An optical encoder's glass disc has to turn with a motor shaft. Design what joins them. Distances are from the shaft's rear end, positive away from the motor.

- Shaft: 8.02 mm js6 over the last 5 mm, with an M3 thread in its end.
- Disc: 32 mm outside, 10 mm bore, 1 mm thick, 1.8 g. Its front face must lie at 3.0 mm without adjustment. It is bonded after its tracks have been centred by shifting it up to 0.1 mm.
- Light passes the disc outside a radius of 11.6 mm. The lamp's holder comes within 10.3 mm of the axis, up to 2.2 mm.
- A wall stands at −6.7 mm. A circuit board starts at 6.8 mm and has an 8 mm hole, into which a screw head may reach.
- Angular acceleration reaches 150,000 rad/s², at up to 80 °C.

Quantity: 60,000 a year.

Everything here is round and must run true, so the hub is turned from 6061-T6 bar. The disc's seat is finished true to the bore.

The bore is 8 H7 and 4.5 mm deep. On the shaft it is between 0.0005 and 0.025 mm tight at room temperature, which centres it. At 80 °C aluminium outgrows the steel by 0.006 mm, so the loosest pairs then rely on the screw to keep their place. Its floor lands on the shaft's end, and the disc's seat is cut 3.0 mm from that floor; no shim is needed. An M3 screw through a 3.4 mm hole holds it there.

The seat's flange is 19 mm across and 1.7 mm thick. That gives a wide ring of adhesive, yet stays 0.8 mm inside the lamp's holder and clear of the light. The spigot is 9.8 mm, which leaves the disc 0.1 mm a side to be centred. It is 2 mm long, so it stands 1 mm past the glass, and the screw's washer presses on metal.

The disc's inertia is 2.5 × 10⁻⁷ kg m², so acceleration asks for only 0.04 N m.

The part in FreeCAD (millimetres):

```python
"""Disc hub.

z runs toward the motor, and the shaft's rear end is at z = -63: a distance in the brief is -63 - z.
"""

import FreeCAD as App
import Part
from FreeCAD import Vector

LEAD = 0.3
CLEAR = {1.6: 1.9, 2: 2.4, 3: 3.4}
STUB_D = 8
Z_SHAFT_END = -63
DISC_BORE = 10
Z_DISC = -66
DISC_PLAY = 0.1  # a side: the room in which the disc's tracks are centred
HUB_D = 12
HUB_FLANGE_D = 19
HUB_FLANGE_T = 1.7
Z_HUB = -58.5
Z_HUB_END = -68


def half_section(*points):
    """A half section through the axis, from (radius, z) corners."""
    corners = [Vector(r, 0, z) for r, z in points]
    return Part.Face(Part.makePolygon(corners + corners[:1]))


HUB_FRONT = [(HUB_D / 2 - LEAD, Z_HUB), (HUB_D / 2, Z_HUB - LEAD), (HUB_D / 2, Z_DISC + HUB_FLANGE_T), (HUB_FLANGE_D / 2, Z_DISC + HUB_FLANGE_T), (HUB_FLANGE_D / 2, Z_DISC)]
HUB_BACK = [(DISC_BORE / 2 - DISC_PLAY - LEAD, Z_HUB_END), (DISC_BORE / 2 - DISC_PLAY, Z_HUB_END + LEAD), (DISC_BORE / 2 - DISC_PLAY, Z_DISC)]
HUB_BORE = [(STUB_D / 2 + LEAD, Z_HUB), (STUB_D / 2, Z_HUB - LEAD), (STUB_D / 2, Z_SHAFT_END), (CLEAR[3] / 2, Z_SHAFT_END)]

section = half_section(*HUB_FRONT, *HUB_BACK[::-1], (CLEAR[3] / 2, Z_HUB_END), *HUB_BORE[::-1])
hub = section.revolve(Vector(0, 0, 0), Vector(0, 0, 1), 360)

result = hub
Part.show(result)
```
